- Carries the front roller of a 3.3 kg floor robot and swivels freely, so that the roller trails whichever way the robot drives.
- Datum: the swivel axis at floor level, z up.
- Roller: 20 mm across, 12 wide, on a 2 × 16 mm steel axle at z 10. A knurl at one end of the axle, 2.09 mm across, holds it in the fork.
- Stem: 4 mm steel, with a head 7 mm across and 1.2 thick whose lower face is at z 21. It must turn with the fork.
- Chassis: a well of radius 21.3, roof at z 30. At its centre a face of radius 4, at z 29, takes the thrust.
- Worst load: 32 N on the roller, when the robot is set down on its nose.
- Hair and grit on the floor; the owner pulls the caster out to clean it.
- One a robot, 100,000 a year.

Hair is what stops casters, so the fork is a shallow inverted cup that nearly fills the well, with two cheeks inside it.

The roller trails by 7 mm. Its corner then sweeps at most √(17² + 6²) = 18.0 mm from the swivel, just inside the cup's 18.7 mm rim. The cheeks leave about 0.3 mm on each side of the roller.

Acetal slides well on the chassis without oil. The thrust face is the end of a neck of 4 mm radius at z 28.9, and the mould's gate is at the rim so that no gate mark lies on that face. The neck also gives the stem 6.7 mm of press fit in a 3.95 mm bore, with the stem's head against the cup's ceiling at z 22.2.

The axle sits in both cheeks, each about 1.9 mm thick, and bears on about 1.5 mm of each: 32/(2 × 2 × 1.5) = 5.3 MPa. Two slides in the mould form its holes.

The model, in CadQuery:

```python
"""Caster fork."""

import math
import cadquery as cq

SIDES = (1, -1)  # right, left
DRAFT = 0.6


def polar(radius, angle, centre=(0, 0)):
    return centre[0] + radius * math.cos(math.radians(angle)), centre[1] + radius * math.sin(math.radians(angle))


GEAR_PIN = 2
CASTER_TRAIL = 7
CASTER_R = 10
CASTER_WIDTH = 12
FORK_R = 20.5
FORK_RIM = 13
FORK_TOP = 28.9
STEM = 4
STEM_Z = (21, 45)


def lobe(start, r0, end, r1):
    """Two circles and the tangents between them."""
    way = math.degrees(math.atan2(end[1] - start[1], end[0] - start[0]))
    spread = math.degrees(math.acos((r0 - r1) / math.dist(start, end)))
    return (
        cq.Workplane(ACROSS)
        .moveTo(*polar(r1, way - spread, end))
        .threePointArc(polar(r1, way, end), polar(r1, way + spread, end))
        .lineTo(*polar(r0, way + spread, start))
        .threePointArc(polar(r0, way + 180, start), polar(r0, way - spread, start))
        .close()
    )


def revolved(*profile):
    """The solid of a profile of (radius, height) corners."""
    return cq.Workplane("XZ").polyline(profile).close().revolve(360, (0, 0), (0, 1))


ACROSS = "YZ"  # sketches in (y, z), extruded along x
CHEEK = (CASTER_WIDTH / 2 + 0.3, CASTER_WIDTH / 2 + 2.3)
STEM_HEAD = (7, 1.2)

ceiling, rim = STEM_Z[0] + STEM_HEAD[1], FORK_RIM

# the crown and its stem, rounded inside and then outside
part = (
    revolved((FORK_R - 1.8, rim), (FORK_R, rim), (FORK_R - 0.3, ceiling + 2), (4.1, ceiling + 2), (4, FORK_TOP), (0, FORK_TOP), (0, ceiling),
             (FORK_R - 2.1, ceiling))
    .edges("%CIRCLE").edges(cq.selectors.RadiusNthSelector(2)).fillet(5.2)
    .edges("%CIRCLE").edges(cq.selectors.RadiusNthSelector(-2)).fillet(7)
)

# the cheeks, thinning downwards by the draft
room = revolved((0, 0), (FORK_R - 1, 0), (FORK_R - 1.2, ceiling + 1), (0, ceiling + 1)).edges(">Z").fillet(6)
cheek = lobe((-CASTER_TRAIL, CASTER_R), 3.5, (-CASTER_TRAIL + 2, ceiling + 4), 11).extrude(20, both=True).intersect(room)
lean = (ceiling + 1) * math.tan(math.radians(DRAFT))
for side in SIDES:
    slab = (
        cq.Workplane("XZ")
        .polyline([
            (side * (CHEEK[0] - 0.1), ceiling + 1),
            (side * (CHEEK[1] + 0.1), ceiling + 1),
            (side * (CHEEK[1] + 0.1 - lean), 0),
            (side * (CHEEK[0] - 0.1 + lean), 0),
        ])
        .close()
        .extrude(30, both=True)
    )
    part = part.union(cheek.intersect(slab))

# the bores for the pin and the stem
part = part.cut(cq.Workplane(ACROSS).moveTo(-CASTER_TRAIL, CASTER_R).circle(GEAR_PIN / 2).extrude(CHEEK[1] + 1, both=True))
part = part.cut(cq.Workplane("XY").workplane(offset=ceiling).circle((STEM - 0.05) / 2).extrude(FORK_TOP - ceiling))

result = part
```
